The diamond arm of a grinding machine's dresser swings on one pin. The pin also keeps two spring washers squeezed, so that the arm has no shake and stays where it is put.

- Stand: cast iron, tapped M16 right through its 32 mm, square to a flat face.
- Arm: 30 mm thick, bore 20 mm, lying against that face. It weighs about 5 kg, centred 140 mm from the pivot.
- Washers: two disc springs 40 x 20.4 x 2.25 mm, nested on the arm's outer side. Their inner edges face outward. Squeezed to 5.05 mm together, they press with 7000 N.
- This squeeze must come out right without measuring or a torque wrench, and must not change as the arm is swung.
- It is fitted with an ordinary spanner from the outer side.
- Coolant mist and grinding dust; 30 a year.

I make it a shoulder screw, so that a length sets the spring force and not the fitter's feel. The 19.96 mm journal is 30 + 5.05 = 35.05 mm long. Its shoulder locks against the stand, and the springs are then squeezed to their 5.05 mm however hard the pin is tightened. From 5.4 mm free that is only 0.35 mm, and each 0.1 mm changes the force by about 2000 N. So the journal's length and the arm's thickness must each be held to ±0.05 mm; together they can then still cost 0.1 mm, which leaves 5100 N, and the stand's face still holds the arm with 7.7 N m. Springs as sold may be 0.1 mm low as well. At worst, then, some 3100 N are left, and the stand's face needs the springs' drag on the head to hold the arm: 3100 N x 0.1 x (15 + 10) mm = 7.8 N m, just above the 7 N m of its weight. As the arm swings, dry springs with friction of 0.2 can drag on the head with 7000 N x 0.2 x 10 mm = 14 N m. Squeezing them takes as much again in the thread, 28 N m in all, before the shoulder even seats. So the pin must be tightened to about 60 N m: a pull of 200 N on a spanner 300 mm long.

At 7000 N, with friction of only 0.1 at a radius of 15 mm, the stand's face alone holds the arm with 10 N m. The arm's weight needs 50 N x 0.14 m = 7 N m.

The head is 34 mm across and covers the springs' inner edges. Two flats 27 mm apart take a spanner.

The pin is turned from C45. Its thinnest place is the 13 mm undercut behind the thread, where the springs alone cause 7000 / 133 = 53 MPa. Tightened to 60 N m, it bears some 250 MPa in all, twist included; C45 yields at 300 MPa or more. The threaded end is 26 mm long and stays inside the 32 mm hole.

CAD program (build123d, mm):

```python
"""Dresser pin."""

from math import acos, sin, tan
from build123d import *

CUT = Mode.SUBTRACT
PLAY = 0.04  # running clearance
DRESSER_Y = (775, 805)
G18, G14, G38, G12, G34, UNF34 = 9.73, 13.16, 16.66, 20.96, 26.44, 19.05  # pipe threads to ISO 228, and 3/4-16
PITCH = {4: 0.7, 5: 0.8, 6: 1, 8: 1.25, 10: 1.5, 12: 1.75, 16: 2, 24: 3, G18: 0.907, G14: 1.337, G38: 1.337, G12: 1.814, G34: 1.814, UNF34: 1.588}


def point(axis, at, level):
    """The point at a level along an axis; at is (y, z) across X, (x, z) across Y and (x, y) across Z."""
    u, v = at[:2]
    return Vector({"X": (level, u, v), "Y": (u, level, v), "Z": (u, v, level)}[axis])


def rect(u, v, r=0):
    return [(u[0], v[0], r), (u[1], v[0], r), (u[1], v[1], r), (u[0], v[1], r)]


def rounded_path(corners, radii, closed=True):
    """Lines and tangent arcs through the corners."""
    ends, edges = [], []
    for k, (here, r) in enumerate(zip(corners, radii)):
        if not r:
            ends.append((here, None, here))
            continue
        back, on = (corners[k - 1] - here).normalized(), (corners[(k + 1) % len(corners)] - here).normalized()
        half = acos(back.dot(on)) / 2
        ends.append((here + back * (r / tan(half)), here + (back + on).normalized() * (r / sin(half) - r), here + on * (r / tan(half))))
    for k, (first, crown, last) in enumerate(ends):
        if crown is not None:
            edges.append(Edge.make_three_point_arc(first, crown, last))
        following = ends[(k + 1) % len(ends)][0]
        if (closed or k + 1 < len(ends)) and (following - last).length > 1e-5:
            edges.append(Edge.make_line(last, following))
    return Wire(edges)


def sketch(axis, outline, level):
    """A face across an axis; each corner of the outline is (u, v) or (u, v, radius)."""
    return Face(rounded_path([point(axis, p, level) for p in outline], [p[2] if len(p) > 2 else 0 for p in outline]))


def prism(axis, outline, span, mode=Mode.ADD):
    extrude(sketch(axis, outline, min(span)), amount=abs(span[1] - span[0]), dir=point(axis, (0, 0), 1), mode=mode)


def block(x, y, z, mode=Mode.ADD):
    prism("Z", rect(x, y), z, mode)


def turned(profile, place=Location(), mode=Mode.ADD):
    """A profile of (radius, z) or (radius, z, corner radius), revolved about the z of a place."""
    revolve(place * sketch("Y", profile, 0), Axis.Z.located(place), mode=mode)


def stepped(start, steps, bore=0, edge=0.5):
    """The profile of a shaft or ring: (diameter, z at which it ends) for each step, with both ends chamfered."""
    profile, z = [], start
    for d, end in steps:
        profile += [(d / 2, z), (d / 2, end)]
        z = end
    first, last = profile[0][0], profile[-1][0]
    return [(bore / 2, start), (first - edge, start), (first, start + edge), *profile[1:-1], (last, z - edge), (last - edge, z), (bore / 2, z)]


def relief(d, pitch=None):
    """The diameter of the undercut behind a thread."""
    return round(d - 1.5 * (pitch or PITCH[d]), 1)


DISC_SPRING_H, DISC_SPRING_T = 2.8, 2.25  # as fitted, 3.15 free; two, nested, press the arm with 7000 N
DRESSER_PIN = DRESSER_Y[1] - DRESSER_Y[0] + DISC_SPRING_H + DISC_SPRING_T

with BuildPart() as pin:
    turned(stepped(-26, [(16, -4), (relief(16), 0), (20 - PLAY, DRESSER_PIN), (34, DRESSER_PIN + 10)], edge=1))
    for x in ((-17, -13.5), (13.5, 17)):
        block(x, (-17, 17), (DRESSER_PIN + 2, DRESSER_PIN + 10), CUT)

result = pin.part
```
